The top shelf of a serving robot juts rearward from its spine on two brackets, and this frame spreads the load under a plastic tray. Take the shelf's middle as datum. The brackets' top edges run 50 mm either side of it, from 218 to 10 mm in front of it, with M4 threads at 150 and 70 mm in front. The tray's floor lies 8 mm above them and measures about 480 x 410 mm inside its rim. It is screwed down with M3 at 50 mm either side, 130 mm front and back. A shell below hangs on M3 screws 50 mm either side, 90 mm behind the middle. The shelf carries 10 kg, and somebody may lean on the rear edge with another 100 N. Lamp leads must get round inside the rim at the front. That's 2,000 pieces a year.

The gap between brackets and tray is 8 mm, so plate of exactly that thickness fills it and needs no folding: aluminium 6061-T6, laser-cut, then tapped and countersunk.

Two rails, 40 mm wide, lie over the brackets and run on to 160 mm behind the middle. Dishes and a leaning guest make about 27 N m where the brackets end. Over both rails that is 27,000 / (2 × 427) = 32 MPa, far below yield. Three cross arms, 24 mm wide and 400 to 430 mm long, reach out under the plates.

In front the rails narrow to 20 mm necks, which leave the leads a way inside the rim. Behind there is nothing to rest on, so there are no necks. The bracket screws are countersunk, because the tray's floor lies directly on top.

CAD program (CadQuery, mm):

```python
"""Top shelf frame."""

import cadquery as cq

CLEAR = {2: 2.4, 2.5: 2.9, 3: 3.4, 4: 4.5, 5: 5.5, 6: 6.6}
SIDES = -1, 1
UPRIGHT_X = 50
BAR, RAIL, ARM_W, SHELF_ARMS, FRAME_END = (20, 8), (40, 320), 24, ((-100, 200), (0, 215), (100, 200)), 201
TRAY_SCREW_Y = (-130, 130)
BRACKET_SCREW_Y = (-150, -70)
SHELL_SEAT_Y = 90


def rounded_bar(width, length, radius):
    return cq.Workplane("XY").rect(width, length).extrude(BAR[1]).edges("|Z").fillet(radius)


def shelf_frame():
    """Two rails with three arms that carry the dishes, and necks at the front end, which leave the leads a way inside the rim."""
    frame = (
        cq.Workplane("XY")
        .pushPoints([(s * UPRIGHT_X, -FRAME_END / 2) for s in SIDES])
        .rect(BAR[0], FRAME_END)
        .extrude(BAR[1])
    )
    for y, half in SHELF_ARMS:
        frame = frame.union(rounded_bar(2 * half, ARM_W, 6).translate((0, y, 0)))
    for s in SIDES:
        frame = frame.union(rounded_bar(*RAIL, 8).translate((s * UPRIGHT_X, 0, 0)))
    inner = cq.selectors.BoxSelector(
        (-2 * UPRIGHT_X, -RAIL[1] / 2 + 10, -1),
        (2 * UPRIGHT_X, RAIL[1] / 2 - 10, BAR[1] + 1),
    )
    return frame.edges("|Z").edges(inner).fillet(4)


def on_rails(*ys):
    return [(s * UPRIGHT_X, y) for s in SIDES for y in ys]


result = (
    shelf_frame()
    .faces(">Z")
    .workplane(origin=(0, 0, BAR[1]))
    .pushPoints(on_rails(*TRAY_SCREW_Y, SHELL_SEAT_Y))
    .hole(3)
    .faces(">Z")
    .workplane(origin=(0, 0, BAR[1]))
    .pushPoints(on_rails(*BRACKET_SCREW_Y))
    .cskHole(CLEAR[4], 8.96, 90)
)
```
